A machine bed is a steel plate on a welded ring of members 100 mm high. This one runs fore and aft along the outer edge; the same piece, turned over, serves the other side. Distances count from its front end.

- Above it lies the bed plate, below it the base frame, 100 mm apart.
- An 8 mm plate closes the front end.
- Across the back runs a 50 × 100 mm tube, its outer face at 777 mm and its end cut at 45° from the outer corner.
- Three cross tubes butt against the inner face, 50 mm in from the outer one, centred at 262, 322 and 557 mm.
- When the loose bed is lifted by front and back, the member carries about 600 N along its length.
- The outer face and corner are visible, and no hollow end may show.
- 300 a year.

Stock tube of 100 × 50 × 4 mm in S235 fills the height and meets the cross tubes without machining. Lifting the bed bends it with 600 × 777 / 8 = 58 N m; at a section modulus of about 27,800 mm³ that is 2 MPa. Strength decides nothing here.

The rear end does need thought. A square cut would leave a hollow end or need a cap at the visible corner. A 45° mitre, 777 mm long on the outside and 727 mm on the inside, closes against the rear tube and carries the band round the corner. The front is cut square for its closing plate.

The sawn ends get only a 0.2 mm radius by hand. A larger one would open a groove along the mitre. The section is symmetrical top to bottom, so one piece serves both sides.

CAD program (FreeCAD, mm):

```python
"""Bed side tube, drawn standing on its front end: z runs to the rear, and +x is the outer face."""

import FreeCAD as App
import Part
from FreeCAD import Vector

DEPTH = 785
TUBE = 50
BED_TUBE = 100
BED_WALL = 4
BED_R = 5
NOSE_T = 8
MITRE_R = 0.2  # the sawn edge of a mitre is only deburred, so that the corner closes


def rounded_bar(w, h, length, radius):
    bar = Part.makeBox(w, h, length, Vector(-w / 2, -h / 2, 0))
    return bar.makeFillet(radius, [e for e in bar.Edges if e.BoundBox.ZLength > length / 2])


def tube_stock(w, h, length, wall, radius):
    outer = rounded_bar(w, h, length, radius)
    inner = rounded_bar(w - 2 * wall, h - 2 * wall, length, radius - wall)
    return outer.cut(inner)


def mitred_tube(length):
    """A band tube whose +x face is the long one."""
    # the stock is left over-long, and the 45 degree cut passes through (TUBE / 2, 0, length)
    stock = tube_stock(TUBE, BED_TUBE, length + 10, BED_WALL, BED_R)
    x = 1.5 * TUBE
    y = -BED_TUBE
    waste = Part.Face(Part.makePolygon([
        Vector(x, y, length + TUBE),
        Vector(-x, y, length + TUBE),
        Vector(-x, y, length - 2 * TUBE),
        Vector(x, y, length + TUBE),
    ])).extrude(Vector(0, 2 * BED_TUBE, 0))
    return stock.cut(waste)


def side_tube_blank():
    return mitred_tube(DEPTH - NOSE_T)


blank = side_tube_blank()

# the outer edges of the two open ends
end_edges = [edge for face in blank.Faces if len(face.Wires) > 1 for edge in face.OuterWire.Edges]

result = blank.makeFillet(MITRE_R, end_edges)
Part.show(result)
```
